Four of these clamp a tap-off box to the rails of busbar trunking, 8,000 a year, each hung on an M6 screw that is tightened from below to 9 N m, about 7.5 kN. From the screw's axis and the underside of the box's 2 mm seat, the rail's edge is 10.5 mm in front and its underside 3 mm down, the trunking's body begins 35.5 mm in front, and a guide cheek with a 2 mm bend radius under the seat stands 10 mm behind. A finger must swing the piece under the rail and back clear of it, through a cheek opening that runs from 4.5 mm on one side of the axis to 25.5 mm on the other and lies 6.3 to 12 mm down, where it opens into a spanner window that reaches 36 mm to each side of the axis and 31 mm down, and a coil spring 9.5 mm in diameter and 8 mm long when fitted must hold it down on the slack screw's head.

The clamp works as a lever. The screw pulls in the middle, a heel bears on the seat 7.5 mm behind, and the arm bears on the rail's edge. The step for the rail is 2.5 mm deep against 3 mm of rail, so the arm always grips before the heel lands. The rail then gets 7.5 x 7.5 / 18 = 3.1 kN. The heel takes 4.4 kN, and the section through the spring's pocket sees about 200 MPa. That calls for S355 and 12 mm of depth.

I laser-cut the outline from plate and mill the steps, pocket and hole from one side, which avoids a forging die. The arm is 16 mm wide and reaches 28 mm, short of the trunking's body.

A 25 mm tail, thinned to 5 mm, passes through the cheek as the finger's lever. A spur meets the cheek when the arm is square to the rail. Swung open, the claw keeps just under 2 mm off the rail.

CAD program (CadQuery, mm):

```python
"""Trunking claw. A finger swings it under the trunking's rail by its tail, until its spur meets the cheek; then its screw draws it up.
Its spring keeps it down on the slack screw's head and where it is set. Open, the tail stands out of the cheek"""

import cadquery as cq

PLATE = 2
RAIL_GRIP = 2.5
CHEEK_ROW = 12
CLAW_W, CLAW_L, CLAW_H = 16, 28, 12
CLAW_HEEL = (-7.5, 3)
CLAW_HOLE = 6.4
CLAW_POCKET = (10, 8)
CLAW_SPUR, CLAW_SPUR_W = CHEEK_ROW - PLATE, 3
CLAW_TAIL, CLAW_TAIL_STEP = (25, 5), 7


def claw_blank():
    side = -CLAW_W / 2
    body = (
        cq.Workplane("XY")
        .moveTo(side, 0)
        .threePointArc((0, side), (-side, 0))
        .lineTo(-side, CLAW_L)
        .lineTo(side, CLAW_L)
        .close()
        .extrude(-CLAW_H)
    )
    spur = (
        cq.Workplane("XY")
        .polyline([(side, 0), (side, -CLAW_SPUR), (side + CLAW_SPUR_W, -CLAW_SPUR), (-side, 0)])
        .close()
        .extrude(-CLAW_H)
    )
    tail = (
        cq.Workplane("XY", origin=(0, 0, -CLAW_H))
        .box(*CLAW_TAIL, CLAW_H, centered=(False, True, False))
        .edges("|Z")
        .fillet(1.5)
    )
    return body.union(spur).union(tail)


claw = (
    claw_blank()
    .faces(">Z")
    .workplane(origin=(0, 0, 0))
    .cboreHole(CLAW_HOLE, *CLAW_POCKET)
)
for y0, y1 in ((CLAW_HEEL[1], CLAW_L), (-CLAW_SPUR, CLAW_HEEL[0])):  # steps for the rail and the cheek's bend
    claw = claw.cut(
        cq.Workplane("XY", origin=(0, y0, -RAIL_GRIP))
        .box(CLAW_W, y1 - y0, RAIL_GRIP, centered=(True, False, False))
    )
claw = claw.cut(
    cq.Workplane("XY", origin=(CLAW_W / 2, 0, -CLAW_TAIL_STEP))
    .box(CLAW_TAIL[0] - CLAW_W / 2, CLAW_W, CLAW_TAIL_STEP, centered=(False, True, False))
)

result = claw
```
